In a 24,000 rpm router spindle, the nose carries the front bearings ahead of the motor housing. Measure forward from the housing's front face.

- Housing, aluminium: 112 mm bore and six M5 threads on a 124 mm circle. The motor's coil ends start 17 mm inside.
- Two angular contact bearings with a spacer: outer rings 68 mm, from 25 to 90 mm. They must stay centred when 50 K warmer.
- Front cap, 110 mm across: it clamps the outer rings, with six M4 screws on a 100 mm circle. The joint is at 93 mm.
- Seal air enters from the housing bore, within 3 mm behind the face. It leaves into the cap at radius 44 mm, 82° further round.
- Side load 600 N at the shaft's end, 126 mm ahead.
- For service the nose comes off forward with shaft and bearings.
- Wood and aluminium dust; 1,500 a year.

Bearing fit decides the material. An aluminium nose would outgrow the rings by 68 × 0.000012 × 50 = 0.04 mm and let them loose. Stainless 420 grows nearly as bearing steel does and resists rust. It is turned, with the 68 mm bore and the spigot finished in one clamping so that they share an axis.

The rings stop on a 3.5 mm shoulder. The 21 mm wall round them gives room for the cap's threads and a 4 mm air duct.

The side load tilts the flange with 600 × 0.126 = 75.6 Nm. Even one M5 screw alone, 130 mm from the opposite rim, would see only 75,600 / 130 = 582 N.

A groove 4 mm wide and 2.5 mm deep leads the air round the spigot to the duct, so the two needn't line up. The spigot has only 0.01 mm of play, so six M6 jacking holes push the nose out.

The part in build123d (millimetres):

```python
"""Nose. Z runs rearward from the joint with the cap, so the housing's front face is at z = 93. Names in _Z are stations behind the shaft's front end."""

from math import cos, radians, sin
from typing import NamedTuple
from build123d import *

EDGE = 0.5
BREAK = 0.3  # on the mouths of the holes in the flange's front face
PITCH = {3: 0.5, 4: 0.7, 5: 0.8, 6: 1, 8: 1.25}
REARWARD = (0, 0, 1)
FORWARD = (0, 0, -1)
HOUSING_Z = 126
STATOR_D = 112
NOSE_Z = 33
NOSE_D = 110
CAP_PCD = 100
FLANGE_D, FLANGE_T, FLANGE_PCD, SPIGOT_L = 136, 12, 124, 14
SEAL_AIR_ANGLE = 165
SEAL_AIR_R = 44
FRONT_OD = 68
FRONT_W = 15
FRONT_Z = 36
FRONT_SPACER = 35
FRONT_END = FRONT_Z + 2 * FRONT_W + FRONT_SPACER


class Holes(NamedTuple):
    """A line of a piece's hole table. With a pitch, d and depth are the thread's, and drill is the core hole's depth."""
    name: str
    places: list
    along: tuple
    d: float
    depth: float
    pitch: float = 0
    drill: float = 0
    counterbore: tuple = ()
    countersink: float = 0


def tapped(name, places, along, d, depth, pitch=0, drill=0):
    pitch = pitch or PITCH[d]
    return Holes(name, places, along, d, depth, pitch, drill or depth + 3 * pitch)


def chamfered(h):
    """The same holes with their mouths broken."""
    return h._replace(countersink=(h.counterbore[0] if h.counterbore else h.d) + 2 * BREAK)


def polar(r, angle, z=0):
    return r * cos(radians(angle)), r * sin(radians(angle)), z


def bolt_circle(pcd, count, z=0, start=0):
    return [polar(pcd / 2, start + 360 * k / count, z) for k in range(count)]


def drill(table):
    """Cuts a hole table into the piece that is being built."""
    down = dict(align=(Align.CENTER, Align.CENTER, Align.MAX), mode=Mode.SUBTRACT)
    for h in table:
        with Locations(*[Plane(p, z_dir=-Vector(h.along)) for p in h.places]):
            Cylinder(h.d / 2, h.depth, **down)
            if h.drill > h.depth:
                Cylinder((h.d - h.pitch) / 2, h.drill, **down)
            if h.counterbore:
                Cylinder(h.counterbore[0] / 2, h.counterbore[1], **down)
            if h.countersink:
                Cone(h.d / 2, h.countersink / 2, (h.countersink - h.d) / 2, **down)


class Turned(NamedTuple):
    """A turned shape. Steps are (diameter, to z), or (from diameter, to diameter, to z) for a cone; grooves are (root diameter, from z, to z)."""
    outside: list
    inside: list
    grooves: list = []
    recesses: list = []
    edge: float = EDGE

    def outline(self):
        """(diameter, z) round the half section, rearward along the outside first, with its square edges broken."""
        sides = []
        for steps in (self.outside, self.inside):
            starts = [0, *(step[-1] for step in steps)]
            sides.append([p for z, step in zip(starts, steps) for p in ((step[0], z), (step[-2], step[-1]))])
        points, broken = list(dict.fromkeys(sides[0] + sides[1][::-1])), []
        for before, (d, z), after in zip(points[-1:] + points, points, points[1:] + points[:1]):
            a, b = (Vector((p[0] - d) / 2, p[1] - z) for p in (before, after))
            open_edge = d and ((d, z) in sides[0] or z in (0, self.outside[-1][-1]))
            square = open_edge and abs(a.dot(b)) < 1e-6 and a.cross(b).Z < 0 and min(a.length, b.length) > 1.9 * self.edge
            cuts = [v.normalized() * self.edge for v in (a, b)] if square and self.edge else [Vector()]
            broken += [(round(d + 2 * v.X, 4), round(z + v.Y, 4)) for v in cuts]
        return broken

    def section(self):
        with BuildSketch(Plane.XZ) as half:
            Polygon(*[(d / 2, z) for d, z in self.outline()], align=None)
            for side, grooves in ((Align.MIN, self.grooves), (Align.MAX, self.recesses)):
                for d, start, end in grooves:
                    with Locations((d / 2, start)):
                        Rectangle(d / 2, end - start, align=(side, Align.MIN), mode=Mode.SUBTRACT)
        return half.sketch


NOSE_L = HOUSING_Z - NOSE_Z
NOSE = Turned(
    [(NOSE_D, NOSE_L - FLANGE_T), (FLANGE_D, NOSE_L), (STATOR_D - 0.01, NOSE_L + SPIGOT_L)],
    [(FRONT_OD, FRONT_END - NOSE_Z), (FRONT_OD - 7, NOSE_L - FLANGE_T), (76, NOSE_L + SPIGOT_L)],
    [(STATOR_D - 5, NOSE_L, NOSE_L + 4)],  # takes the seal air round the spigot
    [(FRONT_OD + 0.6, FRONT_END - NOSE_Z - 2, FRONT_END - NOSE_Z)])
NOSE_FRONT_HOLES = [
    tapped("cap screws", bolt_circle(CAP_PCD, 6), REARWARD, 4, 11),
    Holes("counterbores", bolt_circle(FLANGE_PCD, 6, NOSE_L - FLANGE_T), REARWARD, 9.5, 5.5),
]
NOSE_REAR_HOLES = [
    Holes("flange screws", bolt_circle(FLANGE_PCD, 6, NOSE_L), FORWARD, 5.5, FLANGE_T),
    tapped("jacking holes", bolt_circle(FLANGE_PCD, 6, NOSE_L, 30), FORWARD, 6, FLANGE_T, drill=FLANGE_T),
]
FLANGE_MOUTHS = [  # of the counterbores and the jacking holes, on the flange's front face
    chamfered(Holes("mouths", [(x, y, NOSE_L - FLANGE_T) for x, y, _ in h.places], REARWARD, h.d, BREAK)) for h in (NOSE_FRONT_HOLES[1], NOSE_REAR_HOLES[1])]
NOSE_DUCT = Holes("seal air duct", [polar(SEAL_AIR_R, SEAL_AIR_ANGLE)], REARWARD, 4, NOSE_L + 5)
NOSE_INLET = Holes("seal air inlet", [polar(STATOR_D / 2 - 2.5, SEAL_AIR_ANGLE, NOSE_L + 2)], polar(-1, SEAL_AIR_ANGLE), 3, 9.5)
shape = NOSE
holes = [*NOSE_FRONT_HOLES, *NOSE_REAR_HOLES, *FLANGE_MOUTHS, NOSE_DUCT, NOSE_INLET]
flats = None

with BuildPart() as piece:
    revolve(shape.section(), Axis.Z)
    drill(holes)
    if flats:
        across, start, end = flats
        with Locations((0, 0, start)), PolarLocations(across / 2, 2):
            Box(across, 2 * across, end - start, align=(Align.MIN, Align.CENTER, Align.MIN), mode=Mode.SUBTRACT)

result = piece.part
```
